This link joins a robot's shoulder to its elbow, 620 mm apart on parallel axes. Measured from the shoulder reducer's output face, positive toward the turret, the elbow reducer's face lies at +11 mm. The shoulder output is 126 mm across with eighteen M8 at radii of 46 and 31 mm; the elbow's is 94 mm with nine M8 at 34 mm, whose screws also hold an 88 mm shaft flange on the outer side, at −7 mm. The link turns against the reducers' cases, which begin 6 mm from their output faces; the shoulder's is 150 mm across there, and its screw heads, out to 180 mm across, come down to +12 mm. The turret's wall is at +36 mm. Stops on it, up to +17 mm and 113 mm from the shoulder axis, with their pads' faces 19° above level behind the axis and 10° below level in front, must be met just beyond 40° back and 85° forward. A crank swings at −58 mm; its hub, 60 mm across, reaches in to −27 mm round the elbow axis. The link holds a pressed-in elbow stop, 94 mm from the elbow axis, and lets a cable bundle in at the shoulder and out at its back. Peak torques are 1,500 N m at the shoulder and 612 at the elbow. 400 a year, in oil mist.

Deflection at the far end of the robot starts here, so the link is a closed box in ductile iron, which is more than twice as stiff as aluminium and holds a pressed-in steel stop well. Walls are 8 mm, the depth 70 mm, and the middle about 112 mm wide. At the cable port the section modulus is still about 54 cm³, so 1,500 N m gives only 28 MPa.

One sand core makes the hollow. It rests in the open recesses at both hubs and in the port, and the same hollow then carries the cables. The recesses also let the screws in from outside, through floors 22 mm thick at the shoulder and 18 mm at the elbow.

Both reducer seats are cut in one set-up, which keeps the axes parallel. A curved rib on the inner face reaches toward the turret's wall, and its two ends meet the shoulder stops through pads. A boss inside the box backs the elbow stop's 22 mm socket.

The model, in build123d:

```python
"""Lower arm. x runs from the shoulder axis to the elbow's, y toward the turret and z to the link's back; the shoulder reducer's output face, the brief's datum, is at y = -50."""

import functools
from math import asin, atan2, cos, degrees, dist, pi, radians, sin, tan
from typing import NamedTuple
from build123d import *

class Holes(NamedTuple):
    """Like holes in one face. way: where the face looks; level: its place on that axis; spots: the other two coordinates."""
    way: str
    level: float
    spots: list
    d: float
    depth: float
    kind: str = "drill"  # drill, tap, ream, bore (H7) or pocket
    through: bool = False
    sink: tuple = (0, 0)  # counterbore: diameter, depth
    lead: float = 0  # chamfer at the mouth
    pitch: float = 0  # if the thread isn't coarse
    turn: float = 0  # of the face, about z
    point: float = 140  # of the drill


class Flat(NamedTuple):
    """A milled face: the stock over it is taken off inside the outline."""
    way: str
    level: float
    outline: list
    stock: float


class Reducer(NamedTuple):
    """Two-stage cycloidal reducer; heights count from the output face."""
    od: float
    body: float
    hub: float
    bore: float
    flange: tuple
    length: float
    crank_r: float
    sun_r: float
    lobes: int
    case_spots: list
    case_screw: float
    hub_spots: list
    hub_screw: float


def polar(r, angle, centre=(0, 0)):
    return centre[0] + r * cos(radians(angle)), centre[1] + r * sin(radians(angle))


def beside(r, angle, left, centre=(0, 0)):
    """The point that lies r along a ray, and this far to the left of it."""
    return polar(left, angle + 90, polar(r, angle, centre))


def ring(r, count, first=0, centre=(0, 0)):
    return [polar(r, first + 360 * k / count, centre) for k in range(count)]


def oblong(u0, v0, u1, v1, r):
    """Outlines are belts laid anticlockwise round circles (u, v, radius); a negative radius is a hollow."""
    return [(u0 + r, v0 + r, r), (u1 - r, v0 + r, r), (u1 - r, v1 - r, r), (u0 + r, v1 - r, r)]


def rounded(*points):
    """The outline of an anticlockwise polygon whose corners (u, v, radius) are rounded."""
    circles = []
    for before, (u, v, r), after in zip(points[-1:] + points[:-1], points, points[1:] + points[:1]):
        into, out = atan2(v - before[1], u - before[0]), atan2(after[1] - v, after[0] - u)
        turn = (out - into + pi) % (2 * pi) - pi
        r = r if turn > 0 else -r
        circles.append((*polar(r / cos(turn / 2), degrees(into + turn / 2) + 90, (u, v)), r))
    return circles


LOWER_ARM = 620
LEAN_RANGE = (-40, 85)
CENTRE = [(0, 0)]
DRAFT = 1.5
PITCH = {3: 0.5, 4: 0.7, 5: 0.8, 6: 1, 8: 1.25, 10: 1.5, 12: 1.75, 16: 2}
CLEAR = {3: 3.4, 4: 4.5, 5: 5.5, 6: 6.6, 8: 9, 10: 11, 12: 13.5}
ZERO_PIN = 6  # each axis is zeroed with a pin in two H7 holes, one on each side of the joint
PAD = (28, 18, 8)
SHOULDER_GEAR = Reducer(183, 150, 126, 24, (20, 40), 58, 42, 10.5, 39, ring(83.5, 16, 11.25), 8,
                        [polar(r, a + k * b) for a in (0, 120, 240) for r, b in ((46, 19), (31, 28)) for k in (-1, 0, 1)], 8)
ELBOW_GEAR = Reducer(133, 112, 94, 20, (20, 38), 52, 30, 8, 39, ring(61.5, 16, 11.25), 5, [polar(34, a + b) for a in (0, 120, 240) for b in (-26, 0, 26)], 8)
SADDLE_PITCH = 38
SHOULDER_FACE = -50
BUFFER_R = 113
BUFFER_RAYS = (161, -10)
SHOULDER_OVERRUN = 1
STOP_COLLAR = (40, 2)
SHOULDER_ZERO_R = 110
ARM_OUT, ARM_PARTING, ARM_IN, ARM_WALL = -105, -66, -35, 8
ARM_OUTLINE = [(0, 0, 85), (225, -337, -300), (430, -537, -500), (LOWER_ARM, 0, 66)]
HUB_RECESS, HUB_FLOOR = [(0, 0, 72), (48, 6, 61)], -72
ELBOW_RECESS, ELBOW_FLOOR = [(LOWER_ARM - 18, 2, 49), (LOWER_ARM, 0, 53)], -60
ELBOW_FACE = -39
ARM_LUG_FOOT, ARM_LUG_TOP = ARM_IN - 7, -16  # a pad on each of its ends meets one of the shoulder's stops
ARM_LUG_RAYS = [ray - 90 + lean + s * SHOULDER_OVERRUN for ray, lean, s in zip(BUFFER_RAYS, LEAN_RANGE, (-1, 1))]
ARM_LUG = rounded(*[corner for r, way in ((BUFFER_R - PAD[0] / 2 - 1, 1), (BUFFER_R + PAD[0] / 2 + 2, -1))
                    for corner in [(*beside(r, ARM_LUG_RAYS[0], -PAD[2]), 2), (*polar(r + 4, sum(ARM_LUG_RAYS) / 2), 100), (*beside(r, ARM_LUG_RAYS[1], PAD[2]), 2)][::way]])
ARM_ZERO = Holes("+Y", ARM_LUG_TOP, [(SHOULDER_ZERO_R, 0)], ZERO_PIN, 10, "ream", lead=0.5)
ELBOW_ZERO_R, ELBOW_ZERO_ANGLE = 84, -75
ARM_ELBOW_ZERO = Holes("+Y", ARM_IN, [polar(ELBOW_ZERO_R, ELBOW_ZERO_ANGLE - 90, (LOWER_ARM, 0))], ZERO_PIN, ARM_WALL, "ream", True, lead=0.5)
ARM_PADS, ARM_PAD_HOLES = (157, 353), (0, 33)
HUB_SADDLE = 82
PORT = (62, 28)
GUARD_PITCH = 78
ARM_PORT, ARM_PORT_TOP, ARM_PORT_DEEP = (385, ARM_PARTING), 75, 16
ELBOW_STOP_R = 94
ELBOW_STOP_ANGLE = 173
ELBOW_STOP_AT = polar(ELBOW_STOP_R, ELBOW_STOP_ANGLE, (LOWER_ARM, 0))
HUB_SEAT = Holes("+Y", SHOULDER_FACE + 4, CENTRE, SHOULDER_GEAR.hub, 4, "bore", lead=0.5)
HUB_SCREWS = Holes("-Y", HUB_FLOOR, SHOULDER_GEAR.hub_spots, CLEAR[8], SHOULDER_FACE - HUB_FLOOR, through=True, sink=(14, 7))
HUB_PLUG = Holes("-Y", HUB_FLOOR, [(-38, 0)], 10, SHOULDER_FACE - HUB_FLOOR, "tap", True, pitch=1)  # a jacking screw here lifts the arm off its pilot
ELBOW_SEAT = Holes("+Y", ARM_IN, [(LOWER_ARM, 0)], ELBOW_GEAR.hub, ARM_IN - ELBOW_FACE, "bore", lead=0.5)
STUB_SEAT = Holes("-Y", ELBOW_FLOOR, [(LOWER_ARM, 0)], 88, 3, "bore", lead=0.5)
STUB_FOOT = ELBOW_FLOOR + STUB_SEAT.depth
ELBOW_SCREWS = Holes("+Y", ELBOW_FACE, [(LOWER_ARM + u, v) for u, v in ELBOW_GEAR.hub_spots], CLEAR[8], ELBOW_FACE - STUB_FOOT, through=True)
ARM_PAD_TAPS = Holes("-Y", ARM_OUT - 2, [(x, z) for x in ARM_PADS for z in ARM_PAD_HOLES], 6, ARM_WALL + 2, "tap", True)
ARM_CLAMP_HOLES = Holes("+Y", ARM_IN, ARM_PAD_TAPS.spots, 6, ARM_WALL, through=True)  # for the clamping screws while it is milled
HUB_SADDLE_TAPS = Holes("+Y", SHOULDER_FACE + 4, [(HUB_SADDLE, 6 + s * SADDLE_PITCH / 2) for s in (-1, 1)], 5, SHOULDER_FACE + 4 - HUB_FLOOR, "tap", True)
ELBOW_STOP_SEAT = Holes("+Y", ARM_IN, [ELBOW_STOP_AT], STOP_COLLAR[0] + 1, STOP_COLLAR[1], "pocket")
ELBOW_STOP_SOCKET = Holes("+Y", ARM_IN - ELBOW_STOP_SEAT.depth, [ELBOW_STOP_AT], 22, 30, "ream", True, lead=0.5)
ELBOW_CLAMP_HOLE = Holes("+Y", ARM_IN, [(LOWER_ARM - 57, 0)], 5, ARM_IN - ELBOW_FLOOR, through=True)  # the same, at the elbow
ARM_PORT_TAPS = Holes("+Z", ARM_PORT_TOP, ring(GUARD_PITCH / 2, 2, 0, ARM_PORT), 4, 13, "tap", True)
WAYS = {"+X": (1, 0, 0), "-X": (-1, 0, 0), "+Y": (0, 1, 0), "-Y": (0, -1, 0), "+Z": (0, 0, 1), "-Z": (0, 0, -1)}


def spot(way, level, u=0, v=0):
    return Vector({"X": (level, u, v), "Y": (u, level, v), "Z": (u, v, level)}[way[-1]])


def facing(way, level, u=0, v=0):
    """A place on a face, with z out of it."""
    return Plane(spot(way, level, u, v), x_dir=(0, 1, 0) if way[1] == "X" else (1, 0, 0), z_dir=WAYS[way]).location


def outward(way):
    return 1 if way[0] == "+" else -1


def belt(outline, grow=0):
    """The arcs of an outline as (start, middle, end, centre, radius); straight lines join them."""
    circles = [(u, v, r + grow) for u, v, r in outline]
    normals = [degrees(atan2(b[1] - a[1], b[0] - a[0]) + asin((a[2] - b[2]) / dist(a[:2], b[:2]))) - 90 for a, b in zip(circles, circles[1:] + circles[:1])]
    arcs = []
    for (u, v, r), first, last in zip(circles, normals[-1:] + normals[:-1], normals):
        sweep = (last - first) % 360 if r > 0 else -((first - last) % 360)
        arcs.append((*(polar(r, first + f * sweep, (u, v)) for f in (0, 0.5, 1)), (u, v), r))
    return arcs


def rim(outline, axis, level, grow=0):
    if len(outline) == 1:
        u, v, r = outline[0]
        return Wire.make_circle(r + grow, Plane(facing("+" + axis[-1], level, u, v)))
    arcs = [[spot(axis, level, *p) for p in arc[:3]] for arc in belt(outline, grow)]
    return Wire([edge for arc, after in zip(arcs, arcs[1:] + arcs[:1]) for edge in (Edge.make_three_point_arc(*arc), Edge.make_line(arc[2], after[0]))])


def prism(outline, axis, start, end, grow=0):
    return Solid.extrude(Face(rim(outline, axis, start, grow)), spot(axis, end - start))


def drafted(outline, axis, start, end, edge=0, draft=DRAFT, grow=0):
    """An outline drawn from start to end with foundry draft, its far edge rounded."""
    body = Solid.make_loft([rim(outline, axis, start, grow), rim(outline, axis, end, grow - abs(end - start) * tan(radians(draft)))], ruled=True)
    top = body.faces().sort_by(Axis((0, 0, 0), spot(axis, end - start)))[-1]
    return body.fillet(edge, top.edges()) if edge else body


def parted(outline, axis, low, parting, high, edge=0, grow=0):
    """The same to both sides of a parting."""
    return drafted(outline, axis, parting, low, edge, grow=grow).fuse(drafted(outline, axis, parting, high, edge, grow=grow))


def slot(length, width, centre=(0, 0)):
    return [(centre[0] + s * (length - width) / 2, centre[1], width / 2) for s in (-1, 1)]


def pilot(holes):
    """Diameter and depth of what is drilled before a tap or a reamer."""
    if holes.kind == "ream":
        return holes.d - (0.2 if holes.d < 13 else 0.5), holes.depth + 1
    pitch = holes.pitch or PITCH[holes.d]
    return round(holes.d - pitch + 0.01, 1), holes.depth + 2 * pitch


def hole_profile(holes):
    """(radius, depth) down one hole, from its mouth to its axis."""
    r, (sink_d, sink_depth) = holes.d / 2, holes.sink
    points = [(sink_d / 2, 0), (sink_d / 2, sink_depth), (r, sink_depth)] if sink_d else [(r + holes.lead, 0), (r, holes.lead)] if holes.lead else [(r, 0)]
    points.append((r, holes.depth))
    if holes.through or holes.kind in ("bore", "pocket"):
        return points + [(0, holes.depth)]
    if holes.kind != "drill":
        d, depth = pilot(holes)
        points += [(d / 2, holes.depth), (d / 2, depth)]
    return points + [(0, points[-1][1] + points[-1][0] / tan(radians(holes.point / 2)))]


def machined(*features):
    """What the cutters take out for these holes and faces."""
    cuts = []
    for f in features:
        if isinstance(f, Flat):
            cuts.append(prism(f.outline, f.way, f.level, f.level + outward(f.way) * (f.stock + 0.5)))
        else:
            cutter = Solid.revolve(Face(Wire.make_polygon([(0, 0, 0), *((r, 0, -z) for r, z in hole_profile(f))])), 360, Axis.Z)
            cuts += [Rot(0, 0, f.turn) * facing(f.way, f.level, *p) * cutter for p in f.spots]
    return cuts


def arm_recesses(reach):
    flare = reach * tan(radians(2))
    return [drafted(outline, "Y", ARM_OUT - reach, floor, edge, draft=2, grow=flare) for outline, floor, edge in ((HUB_RECESS, HUB_FLOOR, 4), (ELBOW_RECESS, ELBOW_FLOOR, 3))]


def arm_room(reach=1):
    """Both hub recesses and the cable way between them."""
    tunnel = parted(ARM_OUTLINE, "Y", ARM_OUT + ARM_WALL, ARM_PARTING, ARM_IN - ARM_WALL, 5, grow=-ARM_WALL)
    side = rounded((55, ARM_OUT, 1), (LOWER_ARM - 40, ARM_OUT, 1), (LOWER_ARM - 40, ELBOW_FLOOR - 4, 3), (LOWER_ARM - 72, ELBOW_FLOOR - 4, 4), (LOWER_ARM - 74, ARM_IN, 1),
                   (124, ARM_IN, 1), (112, HUB_FLOOR, 6), (55, HUB_FLOOR, 3))
    with BuildPart() as room:
        add(tunnel & prism(side, "Z", -100, 100))
        add(drafted([(*polar(r, 0, ELBOW_STOP_AT), 25) for r in (0, 30)], "Y", ARM_IN, ELBOW_STOP_SOCKET.level - ELBOW_STOP_SOCKET.depth, 2), mode=Mode.SUBTRACT)  # boss for the elbow stop's shank
        for recess in arm_recesses(reach):
            add(recess)
        add(prism(slot(*PORT, ARM_PORT), "Z", ARM_PORT_TOP - ARM_PORT_DEEP, ARM_PORT_TOP + 1))
    return room.part


@functools.cache
def arm_body():
    ramp = rounded((-100, ARM_OUT + 22, 1), (95, ARM_OUT, 300), (700, ARM_OUT, 1), (700, 0, 1), (-100, 0, 1))  # the rim sinks toward the arm's foot
    with BuildPart() as body:
        add(drafted(ARM_OUTLINE, "Y", ARM_PARTING, ARM_OUT - 1) & prism(ramp, "Z", -100, 100))
        fillet([e for e in body.edges() if e.bounding_box().max.Y < ARM_PARTING - 5 and e.bounding_box().size.X > 1], 9)
        add(drafted(ARM_OUTLINE, "Y", ARM_PARTING, ARM_IN, 8))
        add(drafted(ARM_LUG, "Y", ARM_LUG_FOOT, ARM_LUG_TOP, 1))
        add(drafted([(0, 0, 96)], "Y", ARM_IN + 1, HUB_SEAT.level, 3), mode=Mode.SUBTRACT)
        for x in ARM_PADS:
            add(drafted([(x, z, 10) for z in ARM_PAD_HOLES], "Y", ARM_OUT + 1, ARM_OUT - 2, draft=20))
        pad = parted(oblong(ARM_PORT[0] - 48, 66, ARM_PORT[0] + 48, ARM_PORT_TOP + 10, 4), "Y", ARM_PARTING - 21, ARM_PARTING, ARM_PARTING + 21, 2)
        add(pad.split(Plane.XY.offset(ARM_PORT_TOP), Keep.BOTTOM))
    return body.part


with BuildPart() as arm:
    add(arm_body())
    add(arm_room(), mode=Mode.SUBTRACT)
    add(machined(HUB_SEAT, ELBOW_SEAT, STUB_SEAT, ELBOW_STOP_SEAT, ARM_ZERO, ARM_ELBOW_ZERO), mode=Mode.SUBTRACT)
    add(machined(HUB_SCREWS, HUB_PLUG, ELBOW_SCREWS, ELBOW_CLAMP_HOLE, ARM_CLAMP_HOLES, ARM_PAD_TAPS, HUB_SADDLE_TAPS, ELBOW_STOP_SOCKET, ARM_PORT_TAPS), mode=Mode.SUBTRACT)

result = arm.part
```
